We need the piece that holds two landing rods at the foot of each side of the drone's camera frame: two a machine, 300 a year.

It sits between two upright plates, 15 mm apart, that end 42 mm fore and aft of the middle. Take the inner plate's face toward the outer plate, the middle, and a height of 15 mm above the floor as origin. Both plates have M3 screw holes at ±28 and ±37 mm, 3 mm up. The rods are 7.94 mm round. Each ends in a ball centred 53.5 mm outward, 126 mm fore or aft and 7 mm down. The rods point 28° outward from fore and aft and droop 5°; 72 mm of each, measured to the ball's centre, must stay free to spring. A hard landing pushes each ball up with 340 N. A bent rod has to be replaceable in the field.

At its mouth each rod brings 340 N × 72 mm = 24.5 N m. With a separate holder for each rod, the thin plates would have to carry that bending. One block running right through lets the fore and aft parts of the two moments meet inside it. Their outward parts add up, and the plates must take them: 2 × 340 N × 46 mm, from the balls to the middle between the plates, is 31 N m, or 2.1 kN up and down across 15 mm. With the landing push itself, the outer plate is pushed up with 2.4 kN and the inner one pulled down with 1.7 kN. Four M3 screws in each plate share that at 600 N apiece or less, which they carry.

I mill it from aluminium, 14 mm high and about 136 mm long. It is 15 mm wide between the plates, and beyond them the ends flare outward to meet the rods squarely. Each rod sits 17 mm deep in an 8 mm hole, under an M3 set screw from above, so a bent one comes out with a single key. About 2.2 mm of metal stays above and below the holes at the thinnest.

Outboard of the holes the flare needs its width. If its side slants from the plates' ends to 7 mm from the rod's axis at the mouth, each hole's inner end comes within 0.75 mm of it, and the mouth cuts into the rounded corner. In a hard landing the rod presses on that inner end with about 550 N per mm of depth; half of it on 0.75 mm is 365 MPa, and 6061-T6 yields at about 275. So the flare steps straight outward 2 mm beyond the plates' ends, with a 1.5 mm inside radius that clears the outer plate by 0.5 mm, and then runs parallel to the rod, 10 mm from its axis. That leaves 2 mm at the thinnest, where the same load makes about 140 MPa, and a whole mouth.

The M3 cross holes take screws from both plates, the outer ones 74 mm apart. Four 9 mm holes lighten the middle.

The part in CadQuery (millimetres):

```python
"""Foot block. Runs through between a side frame's plates and holds both its splayed rods, so that their moments meet in one piece."""

import math
import cadquery as cq

PLATE = 1.52
M3 = 3
SIDE_X = 95
SIDE_GAP = 15
FOOT_X = 150
FOOT_Y = 126
BALL_D = 16
ROD_HOLE = 8
ROD_SPLAY = 28
ROD_DROOP = 5
FOOT_Z = 15
FOOT_BLOCK_H = 14
FOOT_WAIST = 44
FOOT_FLARE, FOOT_ROOT_R = 10, 1.5  # from a rod's axis to the flare's outboard side, and the inside radius where the flare steps out past the outer plate
ROD_FREE = 72
ROD_GRIP = 17
FOOT_HOLES, FOOT_BORES, FOOT_BORE_D = [(28, 18), (37, 18)], (6, 18), 9  # screws (y, z) and lightening holes, to each end of a block


def polar(radius, angle, across=0, origin=(0, 0)):
    """The point radius along a line at that angle, and across to its left."""
    c, s = math.cos(math.radians(angle)), math.sin(math.radians(angle))
    return (origin[0] + radius * c - across * s, origin[1] + radius * s + across * c)


def both_sides(points):
    """A closed outline from its right half."""
    return [*points, *((-x, y) for x, y in reversed(points) if x)]


BALLS = [
    cq.Location((FOOT_X - SIDE_X - PLATE, end * FOOT_Y, BALL_D / 2 - FOOT_Z))
    * cq.Location((0, 0, 0), (0, 0, 1), end * (90 - ROD_SPLAY) - 90)
    * cq.Location((0, 0, 0), (1, 0, 0), -90 - ROD_DROOP)
    for end in (1, -1)
]
ROD_MOUTHS = [ball * cq.Location((0, 0, -ROD_FREE)) for ball in BALLS]
ROD_SCREWS = [mouth * cq.Location((0, 0, -ROD_GRIP / 2), (1, 0, 0), 90) for mouth in ROD_MOUTHS]
FOOT_SCREWS = [(y, z - FOOT_Z) for y, z in both_sides(FOOT_HOLES)]
FOOT_LIGHTENING = [(SIDE_GAP / 2, k * y) for y in FOOT_BORES for k in (-1, 1)]

heading, mouth = 90 - ROD_SPLAY, ROD_MOUTHS[0].toTuple()[0][:2]
rim = polar(0, heading, -FOOT_FLARE, mouth)
step = polar((FOOT_WAIST - rim[1]) / math.sin(math.radians(heading)), heading, origin=rim)  # straight outward from the waist
half = [(SIDE_GAP, FOOT_WAIST), step, rim, polar(0, heading, 14, mouth), (0, mouth[1] - 2)]

block = (
    cq.Workplane("XY", origin=(0, 0, -FOOT_BLOCK_H / 2))
    .polyline([*half, *((x, -y) for x, y in reversed(half))])
    .close()
    .extrude(FOOT_BLOCK_H)
)
block = block.edges("|Z").filter(lambda e: abs(e.Center().x - SIDE_GAP) > 0.01).fillet(5.5)
block = block.edges("|Z").filter(lambda e: abs(e.Center().x - SIDE_GAP) < 0.01).fillet(FOOT_ROOT_R)
block = block.faces(">Z").workplane(origin=(0, 0, 0)).pushPoints(FOOT_LIGHTENING).hole(FOOT_BORE_D)

for rod in ROD_MOUTHS:
    block = block.cut(cq.Workplane(cq.Plane(rod)).workplane(offset=1).circle(ROD_HOLE / 2).extrude(-(ROD_GRIP + 1)))
for screw in ROD_SCREWS:
    block = block.cut(cq.Workplane(cq.Plane(screw)).circle(M3 / 2).extrude(FOOT_BLOCK_H))
block = block.cut(cq.Workplane("YZ", origin=(-1, 0, 0)).pushPoints(FOOT_SCREWS).circle(M3 / 2).extrude(SIDE_GAP + 2))

result = block
```
